- Joins a hydraulic lift cylinder's rod to the boom that it raises.
- Datum: the boom's middle plane. The rod's eye is 101 wide, bored 70, with a self-lubricating lining. Two lugs, each 25 thick and bored 70, have their inner faces 51 from the datum.
- The lugs flex a little under load, and the pin must still go in and out by hand.
- A keeper plate, 8 thick, lies on one lug's outer face. Its straight edge reaches 6 mm into the pin's outline and must stop it from sliding. The painted plate needs 0.4 of play on each face.
- Load: 483 kN, which is the 160 mm bore at 240 bar. The eye swings slowly.
- Outdoors in salt spray.
- 12 a year.

The pin is loaded by the eye in the middle and held by two lugs. Half the load works on a lever of 12.5 + 0.5 + 25.25 mm, so 9.2 kNm bends a 70 mm section with 277 MPa. Mild steel would yield. I use 42CrMo4, turned, hardened and tempered, and zinc-plated against the spray.

The diameter is 69.75. A quarter of a millimetre of play lets the pin pass both lugs although they flex.

A groove takes the keeper. It is 58 across, which gives the plate its 6 mm of bite, and 8.8 wide, which leaves 0.4 on each face. It lies at the lug's outer face, away from the worst bending. Beyond it the pin goes on at full diameter for 9.6, so the plate holds it both ways. Because no head is larger than the shank, the pin can be driven out either way once the keeper is off.

It is 176 long and ends 4 beyond the far lug. Both ends taper to lead it in.

CAD program (CadQuery, mm):

```python
"""Lift pin. Its axis is z; z = 0 is the outer face of the lug that bears the keeper, 76 from the boom's middle plane, and +z points away from that plane."""

import cadquery as cq

LIFT_PIN = 70
PIN_PLAY = 0.05
LARGE_PIN_PLAY = 0.25
KEEPER = (100, 40, 8)
KEEPER_BITE = 6
KEEPER_PLAY = 0.4  # on each side, in the pin's groove: room for the plate's tolerance and its paint
LUG_Y = 51
LUG_T = 25


def pin_size(d):
    """A pin over 50 has room for the flexing of its lugs."""
    return d - (LARGE_PIN_PLAY if d > 50 else PIN_PLAY)


d = LIFT_PIN
length = 2 * (LUG_Y + LUG_T) + 4

size, groove, low, high = pin_size(d), d - 2 * KEEPER_BITE, -KEEPER_PLAY, KEEPER[2] + KEEPER_PLAY
pin = (
    cq.Workplane("XY", origin=(0, 0, -length))
    .circle(size / 2)
    .extrude(length + 20)
    .faces("<Z or >Z")
    .edges()
    .chamfer(2)
)
keeper_groove = cq.Workplane("XY", origin=(0, 0, low)).circle(d / 2).circle(groove / 2).extrude(high - low)

result = pin.cut(keeper_groove)
```
